- A child's finger works a toy's slide switch through this piece, which bridges the space between switch and outer shell.
- Datum: top face of the switch body.
- The switch's lever is 4 × 3 mm, stands 4 mm high and travels 4 mm along its longer side. The switch itself ends the travel.
- The shell's floor lies from 8.5 to 10 mm above the datum, with a window 12.4 × 6.4 mm. Round it is a finger well, 19 × 10 mm, whose lowest rim stands about 4 mm above the floor.
- It must not come out through the window, and the window must stay covered at both ends of travel.
- Operating force is about 2 N.
- Black; 200,000 a year, dropped in by hand before the shell closes.

The cap has three levels: a stem on the lever, a flange under the shell's floor and a knob in the well. Black ABS is enough for a 2 N push.

The flange is 18 × 8 mm. When the cap stands 2 mm off centre, one end still reaches 7 mm from the middle, past the window's edge at 6.2 mm, so the window stays closed. It is also too large to pass through. With 0.2 mm of play under the floor and above the switch, the cap is trapped without any fastening.

The knob is 7 × 6 mm and rises 3.5 mm above the floor, just below the lowest rim. Three grooves give the finger grip.

The pocket in the stem clears the lever by 0.14 mm a side at its mouth, has a flared entry for blind assembly and tapers slightly with depth. A narrower core continues up into the knob, so that no thick lump is left to sink. Everything pulls in one direction.

The part in build123d (millimetres):

```python
"""Switch cap. Its stem stands on the switch; its flange lies under the floor of the well.

+y points outward and the lever travels along x. The datum, the top face of the switch body, lies at y = 11.
"""

import math
from build123d import *

def tan(degrees):
    return math.tan(math.radians(degrees))


THIN = 1.5  # flange and shell's floor; also the stem's reach round the lever
DRAFT = 1
PIN_DRAFT = 0.6  # stem, pocket and core
SLIDE_SWITCH_H = 8  # body height, along the lever
SLIDE_SWITCH_LEVER = 4  # how far the lever stands out
SLIDE_SWITCH_LEVER_X = 4  # lever size along the travel
SLIDE_SWITCH_LEVER_Y = 3  # lever size across
SWITCH_FLOOR = 21
KNOB = (7, 6, 24.5)
MAIN_Y = 3
AXES = {"X": lambda u, v, t: (t, u, v), "Y": lambda u, v, t: (u, t, v), "Z": lambda u, v, t: (u, v, t)}


def oblong(u0, u1, v0, v1, r=0):
    return [(u0, v0, r), (u1, v0, r), (u1, v1, r), (u0, v1, r)]


def outline(corners, grow, place):
    """A closed wire through corners (u, v, radius), offset outward by grow."""
    points = [Vector(c[0], c[1]) for c in corners]
    turn = math.copysign(1, sum(p.cross(q).Z for p, q in zip(points, points[1:] + points[:1])))
    runs = []
    for i, p in enumerate(points):
        a, b = (p - points[i - 1]).normalized(), (points[(i + 1) % len(points)] - p).normalized()
        out_a, out_b, bend = Vector(a.Y, -a.X) * turn, Vector(b.Y, -b.X) * turn, a.cross(b).Z * turn
        tip = p + (out_a + out_b) * (grow / (1 + a.dot(b)))
        if len(corners[i]) > 2 and corners[i][2]:
            r = max(corners[i][2] + grow * math.copysign(1, bend), 0.1)
            leg = r * abs(bend) / (1 + a.dot(b))
            centre = tip - a * leg - out_a * math.copysign(r, bend)
            runs.append([tip - a * leg, centre + (tip - centre).normalized() * r, tip + b * leg])
        else:
            runs.append([tip])
    edges = []
    for run, following in zip(runs, runs[1:] + runs[:1]):
        if len(run) == 3:
            edges.append(Edge.make_three_point_arc(*(place(p.X, p.Y) for p in run)))
        if (following[0] - run[-1]).length > 1e-6:
            edges.append(Edge.make_line(place(run[-1].X, run[-1].Y), place(following[0].X, following[0].Y)))
    return Wire(edges)


def prism(corners, a, b, draft=PIN_DRAFT, grow=0, along="Y"):
    """An outline drawn at a and extruded to b, narrowing by its draft."""
    start = outline(corners, grow, lambda u, v: AXES[along](u, v, a))
    if not draft:
        return Solid.extrude(Face(start), AXES[along](0, 0, b - a))
    return Solid.make_loft([start, outline(corners, grow - abs(b - a) * tan(draft), lambda u, v: AXES[along](u, v, b))], ruled=True)


flange, foot = SWITCH_FLOOR - THIN - 0.2, MAIN_Y + SLIDE_SWITCH_H + 0.2
lever = oblong(-SLIDE_SWITCH_LEVER_X / 2, SLIDE_SWITCH_LEVER_X / 2, -SLIDE_SWITCH_LEVER_Y / 2, SLIDE_SWITCH_LEVER_Y / 2)
with BuildPart() as cap:
    add(prism(oblong(-KNOB[0] / 2, KNOB[0] / 2, -KNOB[1] / 2, KNOB[1] / 2, 1), flange, KNOB[2], DRAFT))
    chamfer(cap.faces().sort_by(Axis.Y)[-1].edges(), 0.6)
    add([prism(oblong(-9, 9, -4, 4, 1), flange, flange - THIN, 0), prism(lever, flange - THIN, foot, PIN_DRAFT, THIN)])
    add([prism([(x - 0.7, KNOB[2] + 0.1), (x + 0.7, KNOB[2] + 0.1), (x, KNOB[2] - 0.5)], -4, 4, 0, along="Z") for x in (-1.8, 0, 1.8)], mode=Mode.SUBTRACT)  # grip
    add([prism(lever, foot - 0.1, foot + 0.5, 45, 0.6), prism(lever, foot, foot + SLIDE_SWITCH_LEVER + 0.2, PIN_DRAFT, 0.14), prism(lever, foot, KNOB[2] - 2, PIN_DRAFT, -0.4)], mode=Mode.SUBTRACT)

result = cap.part
```
